On a ball screw's end, a locknut clamps two bearings through a short sleeve. Design that sleeve. The exposed face of the bearing's inner ring is x = 0.

- Shaft: 8 mm journal, ending at x = 11, with an M8 x 1 thread from x = 3 outward.
- Inner ring: 8 mm bore, 12.5 mm across its face.
- A fixed retainer surrounds the sleeve from x = 0 to 4, with a 13 mm bore. Nothing that turns may touch it.
- Locknut: 6.5 mm long with a 13.5 mm face. It needs its full length on the thread.
- The sleeve passes on up to 1,300 N of thrust besides the clamping force, and must not tilt the ring.
- It turns at 3,000 rpm in clean, dry air.
- 300 a year.

Length is the main decision. The nut's face is wider than the retainer's bore, so the sleeve must carry it past x = 4. At 4.5 mm long it leaves 0.5 mm of clearance, and the 6.5 mm nut ends exactly with the journal, fully on its thread.

The outside is 11.5 mm. That stays 0.75 mm clear of the retainer and lies wholly on the inner ring's face. The ring of contact is about 35 mm² inside its chamfered edges, so 1,300 N adds only 37 MPa.

It is turned from stainless 303 bar. The bore is reamed to 8.02 mm, to slip over the journal without rocking. The parted side is then faced parallel in a collet, since a wedge-shaped sleeve would tilt the ring and bend the shaft. All edges have 0.3 mm chamfers, and the part is tumbled and passivated.

The model, in FreeCAD:

```python
"""Spacer."""

import FreeCAD as App
import Part
from FreeCAD import Vector

SMALL_CHAMFER = 0.3
SLIP = 0.02
JOURNAL_D = 8
RETAINER_T = 4
SPACER_D, SPACER_L = 11.5, RETAINER_T + 0.5


def ring(outer, inner, length, x=0):
    """A ring along the X axis."""
    base, axis = Vector(x, 0, 0), Vector(1, 0, 0)
    body = Part.makeCylinder(outer / 2, length, base, axis)
    return body.cut(Part.makeCylinder(inner / 2, length, base, axis))


spacer = ring(SPACER_D, JOURNAL_D + SLIP, SPACER_L)
rims = [e for e in spacer.Edges if isinstance(e.Curve, Part.Circle)]
spacer = spacer.makeChamfer(SMALL_CHAMFER, rims)

result = spacer
Part.show(result)
```
